- Task: turn a gearmotor's rotation into the downward stroke of a spring-loaded slider.
- Datum: the shaft's axis. Angles count from straight up, in the turning direction.
- The shaft ends in a hexagon, 17 mm across flats and 10 mm long.
- A bought 16 mm roller on a 6 mm stud presses the slider down by 54 mm. At the top it must stand 2 mm clear of it.
- The turn is 190°, starting with the roller on top. It ends against a fixed 16 mm stop pin, 42 mm from the axis at 274°.
- Two inductive switches, also 42 mm out, at 66° and 256°, must respond at the start and end of the turn.
- Room along the shaft: 12 mm, between slider and switches.
- Torque: 10 N m, also into the stop. Yearly need: 120.

Stroke and clearance give the throw: (54 + 2) / 2 = 28 mm. All features lie in one plane, so the crank is a 10 mm plate of C45, laser cut and blackened. It leaves 1 mm to slider and switches.

One tail does two jobs. It runs 66° ahead of the throw, so the switches see it at 66° and 256°. At 10 mm wide it meets the stop pin 18° before the pin's centre: 256 + 18 = 274°. It is 45 mm long and touches the pin 40 mm out. There 10 N m makes 250 N, which bends the tail at the hub with 6.2 N m, or 37 MPa.

The torque passes through a broached hexagon, not through a screw. The 30 mm hub leaves 5 mm of steel outside its corners. An M5 set screw from the side only keeps the crank from sliding off. The roller's stud sits in a reamed 6 mm hole in an 18 mm round end.

The model, in OpenSCAD:

```openscad
// Crank. The hexagon carries the torque; the set screw only keeps the crank on its shaft.

$fn = 96;

THROW = 28;
CRANK_T = 10;
CRANK_HUB = 30;
CRANK_END = 18;
CRANK_HEX = 17;
TAIL_W = 10;
TAIL_L = 45;
TAIL_LEAD = 66;

eps = 0.01;

module tail() {
    rotate(90 - TAIL_LEAD)
        offset(r = 2) offset(delta = -2)
            translate([0, -TAIL_W / 2]) square([TAIL_L, TAIL_W]);
}

// The throw lies along +y; the tail runs ahead of it.
module crank_blank() {
    linear_extrude(CRANK_T)
        difference() {
            union() {
                hull() {
                    circle(d = CRANK_HUB);
                    translate([0, THROW]) circle(d = CRANK_END);
                }
                tail();
            }
            translate([0, THROW]) circle(d = 6);  // reamed, for the follower's stud
        }
}

module hexagon_socket(across, depth) {
    translate([0, 0, -eps])
        cylinder(h = depth + 2 * eps, d = across / cos(30), $fn = 6);
}

module set_screw_hole() {
    translate([0, 0, CRANK_T / 2])
        rotate([90, 0, 0])
            cylinder(h = CRANK_HUB / 2 + eps, d = 5);
}

difference() {
    crank_blank();
    hexagon_socket(CRANK_HEX, CRANK_T);
    set_screw_hole();
}
```
